Design the plate that carries a robot's line sensor behind its front skirt and shields it from things lying on the floor. The sensor reads the field of a magnetic strip, which the plate must not disturb.

From the floor and the centreline: the skirt's lower edge is at 25 mm, and it has holes for M5 screws at ±104 mm, 36 mm up, driven from the front. The sensor's housing is 166 mm wide with its underside at 13 mm. It hangs against the plate's rear by two slotted ears, centred at ±62 mm and 46 mm up, for M4. Floor joints step by up to 3 mm. If the robot drives against an obstacle, its motors can push with 200 N at the plate's lower edge. Plan for 200 a year.

Steel would draw the strip's field, so the plate is 5052-H32 aluminium. It is flat, so laser cutting and powder coating finish it.

The lower part is 190 mm wide, 12 more than the sensor at each side, and ends 10 mm above the floor. That is 3 mm below the housing, yet clears a 3 mm joint. Above the skirt's edge the plate widens to 228 mm, to reach the two screws, and it stops at 58 mm.

The thickness follows from the push. At mid-width, 200 N bends the plate between its screws by 200 × 208 / 4 = 10,400 N mm. Over a section 48 mm high and 3 thick that gives 144 MPa, below the 190 MPa or so at which this alloy yields in the H32 temper (soft sheet yields at about 90); 2 mm would see 325 MPa and bend.

Clinch nuts sit in the two 6.4 mm holes and pressed M4 studs in the two 4 mm ones, so the sensor's height can be set with one spanner.

CAD program (CadQuery, mm):

```python
"""Sensor bracket."""

import cadquery as cq

SKIRT_LOW = 25
CLINCH_HOLE = 6.4
GUARD_W, GUARD_LOW, GUARD_SCREW = 190, 10, (104, 36)
GUARD_T, GUARD_TOP, GUARD_STUD = 3, 58, (62, 46)

half, ear = GUARD_W / 2, GUARD_SCREW[0] + 10
right = [(half, GUARD_LOW, 3), (half, SKIRT_LOW + 2, 1.5), (ear, SKIRT_LOW + 2, 3), (ear, GUARD_TOP, 8)]
corners = right + [(-x, y, r) for x, y, r in right[::-1]]

part = cq.Workplane("XY").polyline([(x, y) for x, y, r in corners]).close().extrude(GUARD_T)
for x, y, r in corners:
    part = part.edges("|Z").edges(cq.selectors.NearestToPointSelector((x, y, GUARD_T / 2))).fillet(r)

result = (
    part.faces(">Z")
    .workplane(origin=(0, 0, 0))
    .pushPoints([(i * GUARD_SCREW[0], GUARD_SCREW[1]) for i in (-1, 1)])
    .hole(CLINCH_HOLE)
    .faces(">Z")
    .workplane(origin=(0, 0, 0))
    .pushPoints([(i * GUARD_STUD[0], GUARD_STUD[1]) for i in (-1, 1)])
    .hole(4)
)
```
